Current enters and leaves an oil-immersed fuse through a screwed terminal, which must also keep the oil out of the fuse.

Datum: the end face of the fuse's brass cap, positive outward.

- Cap: 16 mm boss with an M10 thread 15 mm deep.
- Round the boss is a resin well, 23 mm across. Its floor is at 0 and its rim at 8 mm.
- Seal: O-ring 16 × 2.5 mm on the well's floor, squeezed by about a fifth.
- Lead: a ring lug held by an M8 × 12 bolt, on a face 22 mm out.
- A spanner must hold the terminal while the lead is bolted.
- 28.9 A continuous; hot mineral oil.
- 1,800 a year.

Two things must come right at once: metal contact for the current and a set squeeze for the seal. A 16 mm neck, 2 mm long, does both. It bottoms on the cap, and the 22 mm shoulder behind it then leaves exactly 2 mm for the 2.5 mm cord, a squeeze of 20 %.

The M10 stud is 13 mm long, so it stops short of the thread's end and the neck always seats first. A relief groove of 7.7 mm at its root lets the thread run out. Even there the current is only 28.9 / 46.6 = 0.6 A/mm².

The outer end has an M8 thread 16 mm deep. Two flats, 19 mm apart, start at 12 mm, so the spanner clears the well's rim by 4 mm.

Free-cutting brass suits a bar lathe at 1,800 a year, and the same metal as the cap avoids corrosion between them. Only the flats need milling.

The part in OpenSCAD (millimetres):

```openscad
// Backup terminal.
// Its M10 stud draws it down on the seal until it bottoms on the end cap; the lead bolts to its M8.

$fn = 96;
eps = 0.01;

// DIN 76 thread relief for M10
UNDERCUT_D = 7.7;
UNDERCUT_L = 3;
BACKUP_L = 300;
BACKUP_TUBE_L = 220;
END_CAP_BOSS_D = 16;
END_CAP_H = 18;
BACKUP_SEAT_Z = BACKUP_TUBE_L / 2 + END_CAP_H;
SEAL_WELL_H = 2;
FUSE_TERMINAL_D = 22;
FUSE_TERMINAL_L = BACKUP_L / 2 - BACKUP_SEAT_Z;
FUSE_TERMINAL_STUD = 13;
FUSE_TERMINAL_TAP_L = 16;
FUSE_TERMINAL_FLATS = [19, 10];  // across, length
SIDES = [-1, 1];

// An M10 stud under z = 0, with its relief.
module screwed_end(length, chamfer = 1) {
    rotate_extrude()
        polygon([
            [0, -length],
            [5 - chamfer, -length],
            [5, -length + chamfer],
            [5, -UNDERCUT_L],
            [UNDERCUT_D / 2, -UNDERCUT_L],
            [UNDERCUT_D / 2, eps],
            [0, eps]
        ]);
}

module spanner_flats(across, length, top) {
    for (s = SIDES)
        translate([s * across, 0, top - length / 2 + eps / 2])
            cube([across, across, length + eps], center = true);
}

module backup_terminal() {
    r = FUSE_TERMINAL_D / 2;
    neck = END_CAP_BOSS_D / 2;

    difference() {
        union() {
            rotate_extrude()
                polygon([
                    [0, 0],
                    [neck, 0],
                    [neck, SEAL_WELL_H],
                    [r, SEAL_WELL_H],
                    [r, FUSE_TERMINAL_L],
                    [0, FUSE_TERMINAL_L]
                ]);
            screwed_end(FUSE_TERMINAL_STUD);
        }
        translate([0, 0, FUSE_TERMINAL_L - FUSE_TERMINAL_TAP_L])
            cylinder(d = 8, h = FUSE_TERMINAL_TAP_L + eps);
        spanner_flats(FUSE_TERMINAL_FLATS[0], FUSE_TERMINAL_FLATS[1], FUSE_TERMINAL_L);
    }
}

backup_terminal();
```
